The rear caster of a small robot sits on a sprung lever that rocks about 2 degrees either way, and this part holds the lever's pivot pin. The pin is 6 mm thick and lies level, 12 mm above a flat floor plate; straight below it the plate has two M4 threads, 24 mm apart along the pin's direction. The lever is 44 mm wide and has a plastic bush with a 1 mm flange on each side. Reckon with 40 N at the pin from a parcel at the tray's end, and 100 N for knocks at table joints, at 2,500 robots a year.

Two cheeks and a base are all that a level pin needs, so I bend a channel from 2 mm galvanised sheet, open at the top. It comes zinc-coated and needs no welding.

Lever and flanges measure 46 mm together. The channel is 46.8 inside, which leaves 0.4 on each side: free to rock, with little room to wander. The cheeks are 26 mm long and rise 8 mm above the pin's axis, with 6 mm corners. Even a 100 N knock puts only 50 / (6 x 2) = 4 MPa on each hole's edge, so thicker sheet would gain nothing.

The two pin holes are reamed to 6 mm after bending, so they line up. A 0.4 mm countersink on the outside of each helps the pin in. Both screws go through 5 mm holes in the base between the cheeks, and they must be tightened before the lever goes in.

CAD program (build123d, mm):

```python
"""Lever bracket."""

from build123d import *

CHASSIS_Z = 17
CHASSIS_T = 3
SHEET_T, BEND_R = 2, 2
LEVER_Z = 32
LEVER_HALF = 22
LEVER_EAR = 8
LEVER_PIN, LEVER_BRACKET_W, LEVER_SCREW_PITCH, LEVER_CORNER, LEVER_LEAD = 6, 26, 24, 6, 0.4
LEVER_FLANGE = (12, 1)
LEVER_PLAY = 0.4
CHASSIS_TOP = CHASSIS_Z + CHASSIS_T


def folded(line, t, r):
    """The section of a sheet that is bent square at each corner of its middle line."""
    points = [Vector(*p) for p in line]
    ways = [(b - a).normalized() for a, b in zip(points, points[1:])]
    normals = [Vector(-w.Y, w.X) * (t / 2) for w in ways]
    shifts = [normals[0], *(a + b for a, b in zip(normals, normals[1:])), normals[-1]]
    with BuildSketch(mode=Mode.PRIVATE) as section:
        Polygon(*(p + s for p, s in zip(points, shifts)), *(p - s for p, s in zip(points[::-1], shifts[::-1])), align=None)
        for p, s, a, b in zip(points[1:], shifts[1:], ways, ways[1:]):
            inward = s * a.cross(b).Z
            fillet(section.vertices().sort_by_distance(p - inward)[0], r + t)
            fillet(section.vertices().sort_by_distance(p + inward)[0], r)
    return section.sketch


LEVER_BRACKET_WEB = CHASSIS_TOP - LEVER_Z
LEVER_BRACKET_HALF = LEVER_HALF + LEVER_FLANGE[1] + LEVER_PLAY + SHEET_T


def channel(half, web, cheek, bore):
    """A channel about the lever's pin: half its width outside, the underside of its web, its outline from the side, and the hole through both cheeks."""
    y, z, box = half - SHEET_T / 2, web + SHEET_T / 2, cheek.bounding_box()
    edge = box.min.Y if web > 0 else box.max.Y
    with BuildPart(mode=Mode.PRIVATE) as piece:
        extrude(Plane.YZ * folded([(-y, edge), (-y, z), (y, z), (y, edge)], SHEET_T, BEND_R), box.size.X, both=True)
        extrude(Plane.XZ * cheek, half, both=True, mode=Mode.INTERSECT)
        with Locations(Plane.XZ.offset(half), Plane.ZX.offset(half)):
            CounterSinkHole(bore / 2, bore / 2 + LEVER_LEAD, half, 90)
    return piece.part


def lever_bracket_cheek():
    with BuildSketch(mode=Mode.PRIVATE) as cheek:
        with Locations((0, LEVER_EAR)):
            Rectangle(LEVER_BRACKET_W, LEVER_EAR - LEVER_BRACKET_WEB, align=(Align.CENTER, Align.MAX))
        fillet(cheek.vertices().group_by(Axis.Y)[-1], LEVER_CORNER)
    return cheek.sketch


with BuildPart() as bracket:
    add(channel(LEVER_BRACKET_HALF, LEVER_BRACKET_WEB, lever_bracket_cheek(), LEVER_PIN))
    with GridLocations(0, LEVER_SCREW_PITCH, 1, 2):
        Hole(2.5)

result = bracket.part
```
